Design a lock that keeps parts from sliding along the toy arm's axles. There are 16 in a box, 800,000 a year.

The axle has a cross section: four arms, 2.4 mm wide, on a 7.0 mm circle. Every 5 mm the arms' tips carry a notch, 1.1 mm wide and cut down to 6.2 mm across. The lock has 5 mm of axle between neighbouring faces and centres on a notch. It has to go on by hand after the axle is already through the frames, and come off again.

Along the axle it must stand 50 N, a little more than the thrust of a worm when a child cranks against a stop. At the elbow it has a second job as the forearm's end stop: a link's flat side comes to rest on it, and should do so 6.2 mm from the axle's centre. That axle turns freely, and two locks stand side by side on it under the link.

Since the axle is already in place, the lock must go on from the side, so it is an open clip. Its 12.4 mm diameter puts the resting link at 6.2 mm, and 4.8 mm of thickness fits the 5 mm space. Over the mouth, though, the link would sink to 4.9 mm, 1.3 mm too deep. The two locks under it are therefore clipped on with their mouths facing opposite ways, so that one always meets the link with its closed rim. Both can go on from the same side, with half a turn of the axle between them; the building instructions have to show this.

The mouth is 5.9 mm wide, with a flare to guide it, and has to open by 1.1 mm to pass the 7 mm arm. A 2.5 mm slit runs on through the clip to within 1.3 mm of its back, and that thin back does the bending. Acetal springs back from this; I expect about 25 N to push it on, to be tested. Behind the arm, the lips' inner shoulders catch 0.34 mm of it on each side. If they stood square, the clip would not come off again by a pull. They therefore slope at 30° over a length of 0.65 mm, so that a pull spreads the lips; that pull is to be tested too.

Inside, a cross-shaped seat keeps the clip from turning on the axle. Two beads, 1.0 mm wide, drop into a notch and overlap the arms' tips by 0.37 mm. The tips are round, so each bead covers 0.72 mm² of them, and at 50 N they bear 50 / (2 × 0.72) = 35 MPa. The injection mould is gated opposite the mouth.

CAD program (CadQuery, mm):

```python
"""Axle lock. A clip that is pushed onto a fitted axle from the side, mouth (+x) first, with about 25 N; two beads lie in a notch and hold about 80 N along it."""

import cadquery as cq

HOLE = 7.2  # the frames' holes, in which the axle turns, at their narrowest
PLAY = 0.2
JOURNAL = HOLE - PLAY
AXLE_ARM = 2.4
NOTCH = JOURNAL - 0.8
NOTCH_WIDTH = 1.1
LOCK_D, LOCK_T = 12.4, 4.8  # the elbow's link rests on the rim, so the two locks under it go on with their mouths opposite


def cross(arm, d, length):
    return (
        cq.Workplane("XY")
        .box(d + 1, arm, length)
        .union(cq.Workplane("XY").box(arm, d + 1, length))
        .intersect(cq.Workplane("XY").cylinder(length, d / 2))
    )


LOCK_MOUTH, LOCK_BACK = JOURNAL - 1.1, 1.3
LOCK_SLOPE = 0.65  # length of the lips' inner shoulders, which slope at 30 degrees so that a pull spreads them

r, arm, lip, rim = JOURNAL / 2 + 0.05, AXLE_ARM + 0.1, LOCK_MOUTH / 2, LOCK_D / 2
corner = (r * r - arm * arm / 4) ** 0.5  # height of the seat's corners, where the shoulders begin
half = [(0, lip), (arm / 2, corner), (arm / 2 + LOCK_SLOPE, lip), (2.1, lip), (rim, lip + 1.2)]  # of the mouth
mouth = (
    cq.Workplane("XY", origin=(0, 0, -LOCK_T / 2))
    .polyline([(x, -y) for x, y in half] + half[::-1])
    .close()
    .extrude(LOCK_T)
)
beads = (
    cq.Workplane("XY")
    .pushPoints([(0, -(NOTCH + 0.66) / 2), (0, (NOTCH + 0.66) / 2)])
    .box(arm + 0.2, 0.6, NOTCH_WIDTH - 0.1)
)
lock = (
    cq.Workplane("XY")
    .cylinder(LOCK_T, rim)
    .edges("%CIRCLE")
    .chamfer(0.4)
    .cut(cross(arm, 2 * r, LOCK_T))
    .cut(cq.Workplane("XY").box(2 * (rim - LOCK_BACK), arm, LOCK_T))  # the slit that lets it spring
    .cut(mouth)
    .union(beads)
)

result = lock
```
